Three upright vacuum tubes rise behind the deck of a laboratory oven. They must stand still while fittings are pushed onto their upper ends. Two of these pieces, facing each other, grip each tube and hold it to the deck.

Datum: the rear face of the deck's flange, at the tube's axis.

- Tube: 6.35 mm outside diameter, stainless, thin-walled; its axis is 8 mm from the flange.
- Flange: 1.5 mm steel with a flat band 17 mm high. The grip is centred 8 mm above the band's lower edge.
- Two of the tubes are 23.8 mm apart, and each has its own grip.
- The back panel is 29.5 mm behind the flange.
- Fitting is from above and from the rear, after the tubes are in place.
- It must not dent the tube or let it slide.
- Quantity: 2,400 pieces a year.

Because the pieces face each other, one shape can serve as both halves. Each is a block 20 mm wide, 12 mm high and 7.8 mm thick, so the pair leaves a gap of 0.4 mm at the tube's axis. The gap keeps the blocks apart at the tube, so that the grooves bear on it. As the screw stands to one side, the rear block tips by 1.6° until its edge beyond the screw, 14.25 mm from the tube's axis, bears on the front one. The tube gets 5.75/14.25, or 40%, of the screw's force.

A 90° V-groove holds the tube. It touches along two lines in each half, grips in spite of small differences in diameter, and is cut with one tool. At its deepest it leaves 3.5 mm of metal.

A single 4 mm hole, 8.5 mm beside the tube, takes a long tapping screw from the rear through both halves into the flange. The 20 mm width leaves almost 4 mm between neighbouring grips.

The piece is sawn from 6061 flat bar, then skimmed, grooved and drilled in one set-up. Aluminium is softer than the stainless tube and needs no coating.

The part in CadQuery (millimetres):

```python
"""Tube cleat, drawn as the half on the flange: the flange's face is z = 0, z points to the rear and the upright tube runs along y."""

import math

import cadquery as cq

CLEAR = 4
WALL = 5
BACK_Y = 330
REAR_Y = BACK_Y + WALL
LEG_T = 2
SLAB = 50
SLAB_END = REAR_Y + LEG_T + SLAB
DECK_END = SLAB_END + 2
RISER_Y = SLAB_END + 10  # tubes rise in the cool gap behind the oven's insulation
TUBE_D = 6.35
CLEAT_L, CLEAT_W, CLEAT_GAP, CLEAT_SCREW = 20, 12, 0.4, 8.5  # two halves squeeze each riser and hold it to the deck
CLEAT_AXIS = RISER_Y - DECK_END

groove = (
    cq.Workplane("XZ", origin=(0, 0, CLEAT_AXIS))
    .polygon(4, TUBE_D * math.sqrt(2))
    .extrude(CLEAT_W, both=True)
)

half = (
    cq.Workplane("XY")
    .moveTo(CLEAT_SCREW / 2, 0)
    .box(CLEAT_L, CLEAT_W, CLEAT_AXIS - CLEAT_GAP / 2, centered=(True, True, False))
    .cut(groove)
    .faces("<Z")
    .workplane(origin=(CLEAT_SCREW, 0, 0))
    .hole(CLEAR)
)

result = half
```
